The head of a testing machine's column, with its bearing, screw heads and lifting thread, needs a removable cover that keeps out dust and hands; it carries no load, lives in a laboratory and is wanted 300 times a year. With the datum at the middle of the column's 128 × 128 mm end face and y to the rear, it must go down over a plate 20 mm high that spans x ±62.5, y -62.5 to 63 and has M4 threads in its rear face at x ±30, 10 mm up, and over M8 screw heads, 13 mm across and reaching 28 mm up, at (±51, -33) and (±55, 54).

Nothing loads this cover, so looks, fit and a small series decide. It is vacuum cast in polyurethane and painted: 300 a year don't repay a steel injection tool, and a silicone mould gives a deep box in one piece.

The outside is 132 × 132 × 49 mm, 2 mm past the column on each side, so small errors between the two don't show as a step. Casting asks for even walls, and they are about 3 mm, including the bevel of 34 × 20 mm along the rear top edge. Under that bevel the rear screw heads still have at least 0.8 mm.

Inside it measures 126 mm. A scatter of 0.3% is 0.4 mm, and the plate leaves 0.5 mm free on three sides, so the cap still slides on.

Two 4.5 mm holes in the rear wall take the screws. From the operator's side none can be seen.

CAD program (CadQuery, mm):

```python
"""Column cap."""

import cadquery as cq

CAP_HALF, CAP_H, CAP_WALL, CAP_BEVEL = 66, 49, 3, (34, 20)
CAP_SCREW_X = 30
TOP_T = 20
CLEAR = {3: 3.4, 3.5: 3.9, 4: 4.5, 5: 5.5, 6: 6.6, 8: 9, 10: 11, 12: 13}  # ISO 273

run, drop = CAP_BEVEL


def block(wall):
    half, top = CAP_HALF - wall, CAP_H - wall
    return (
        cq.Workplane("YZ")
        .polyline([
            (-half, 0),
            (half, 0),
            (half, CAP_H - drop - wall / 2),
            (CAP_HALF - run - wall / 3, top),
            (-half, top),
        ])
        .close()
        .extrude(half, both=True)
    )


screw_holes = (
    cq.Workplane("XZ", origin=(0, CAP_HALF, 0))
    .pushPoints([(x, TOP_T / 2) for x in (-CAP_SCREW_X, CAP_SCREW_X)])
    .circle(CLEAR[4] / 2)
    .extrude(CAP_WALL)
)

cap = block(0).cut(block(CAP_WALL)).cut(screw_holes)

result = cap
```
